Under the deck of a bench machine, in a rear corner, sit a mains inlet and a 24 V supply. The base is open below, so fingers must be kept from live parts.

Datum: x from the rear panel's inner face, w from the side wall's inner face, h down from the deck.

- Inlet: in the rear panel, centred at w = 37, h = 63; 27.5 wide, 47.5 high; terminals to x = 30.
- Supply: x = 6 to 84, w = 11 to 63, h = 0 to 28.
- 4.5 mm fixing holes: deck at x = 143, w = 23 and 51; panel at w = 37, h = 108.
- Low-voltage and earth wires leave forwards, through a grommet for a 12 mm hole.
- A channel begins at w = 75; the bench is at h = 153.
- No opening may pass a 12 mm test finger. 230 V; metal parts must be earthed.
- Removable for service. 500 a year.

Deck, rear panel and side wall already close three sides, so the guard supplies only the floor, the front and the inner side. One piece of 2 mm 304 sheet does it, laser-cut and folded four times. Steel screwed to the earthed base is earthed with it.

The floor lies 93 mm below the deck, about 6 mm under the inlet. The front wall stands 128 mm from the panel and leaves some 44 mm ahead of the supply for wiring. It carries the 12 mm grommet hole.

A flange at the top of the front wall takes two M4 screws into the deck. Another turns down against the rear panel and takes the third, so all can be reached with the guard in place.

The inner side wall stops short of both ends, which keeps the folds from colliding. The widest gap left is 8 mm, along the side wall, below the 12 mm of the test finger. Inside bend radii are 2.5 mm.

The part in CadQuery (millimetres):

```python
"""Guard, drawn in its place in the machine: x from the rear panel's outer face, y from the machine's middle towards the side wall, z up from the bench.

In the brief's datum, x is x - 2, w is 118 - y and h is 153 - z.
"""

import cadquery as cq

CLEAR = {3: 3.4, 4: 4.5, 5: 5.5, 6: 6.6, 8: 9, 10: 11}
DECK = 155
SHEET = 2
UNDER = DECK - SHEET
GROMMET_HOLE = (12, 8)
SUPPLY_Y = 81
MAINS_Y = SUPPLY_Y
GUARD_X, GUARD_Y, GUARD_W, GUARD_Z = (1.5 * SHEET, 131), 52, 58, 59
GUARD_BEND, GUARD_FLANGE, GUARD_HOLE_AT, GUARD_SIDE = 2.5, 21, 14, (8, 126, 92)
GUARD_SCREWS = [(GUARD_X[1] + GUARD_HOLE_AT, MAINS_Y + s * 14) for s in (-1, 1)]
GUARD_FOOT, GUARD_EXIT = (MAINS_Y, GUARD_Z - GUARD_HOLE_AT), (70, 125)


def rounded(body, radius, *corners):
    edges = [body.edges(cq.selectors.NearestToPointSelector(c)).val() for c in corners]
    return body.newObject(edges).fillet(radius)


(near, far), (start, end, height), top, side = GUARD_X, GUARD_SIDE, UNDER - SHEET / 2, GUARD_Y - GUARD_BEND - SHEET / 2
half = SHEET / 2

# foot, floor, riser and top flange
steps = (
    cq.Workplane("XZ", origin=(0, GUARD_Y, 0))
    .polyline([
        (near - half, GUARD_Z - GUARD_FLANGE),
        (near - half, GUARD_Z + half),
        (far - half, GUARD_Z + half),
        (far - half, top + half),
        (far + GUARD_FLANGE, top + half),
        (far + GUARD_FLANGE, top - half),
        (far + half, top - half),
        (far + half, GUARD_Z - half),
        (near + half, GUARD_Z - half),
        (near + half, GUARD_Z - GUARD_FLANGE),
    ])
    .close()
    .extrude(-GUARD_W)
)
middle = GUARD_Y + GUARD_W / 2
steps = rounded(
    steps,
    GUARD_BEND + SHEET,
    (near - half, middle, GUARD_Z + half),
    (far + half, middle, GUARD_Z - half),
    (far - half, middle, top + half),
)
steps = rounded(
    steps,
    GUARD_BEND,
    (near + half, middle, GUARD_Z - half),
    (far - half, middle, GUARD_Z + half),
    (far + half, middle, top - half),
)

# side wall
wall = (
    cq.Workplane("YZ", origin=(start, 0, 0))
    .polyline([
        (GUARD_Y + SHEET, GUARD_Z - half),
        (side - half, GUARD_Z - half),
        (side - half, GUARD_Z + height),
        (side + half, GUARD_Z + height),
        (side + half, GUARD_Z + half),
        (GUARD_Y + SHEET, GUARD_Z + half),
    ])
    .close()
    .extrude(end - start)
)
middle = (start + end) / 2
wall = rounded(wall, GUARD_BEND + SHEET, (middle, side - half, GUARD_Z - half))
wall = rounded(wall, GUARD_BEND, (middle, side + half, GUARD_Z + half))

# screw holes and cable exit
foot_hole = cq.Workplane("YZ", origin=(near, *GUARD_FOOT)).circle(CLEAR[4] / 2).extrude(SHEET, both=True)
top_holes = (
    cq.Workplane("XY", origin=(0, 0, top))
    .pushPoints(GUARD_SCREWS)
    .circle(CLEAR[4] / 2)
    .extrude(SHEET, both=True)
)
cable_exit = cq.Workplane("YZ", origin=(far, *GUARD_EXIT)).circle(GROMMET_HOLE[0] / 2).extrude(SHEET, both=True)

result = steps.union(wall).cut(foot_hole).cut(top_holes).cut(cable_exit)
```
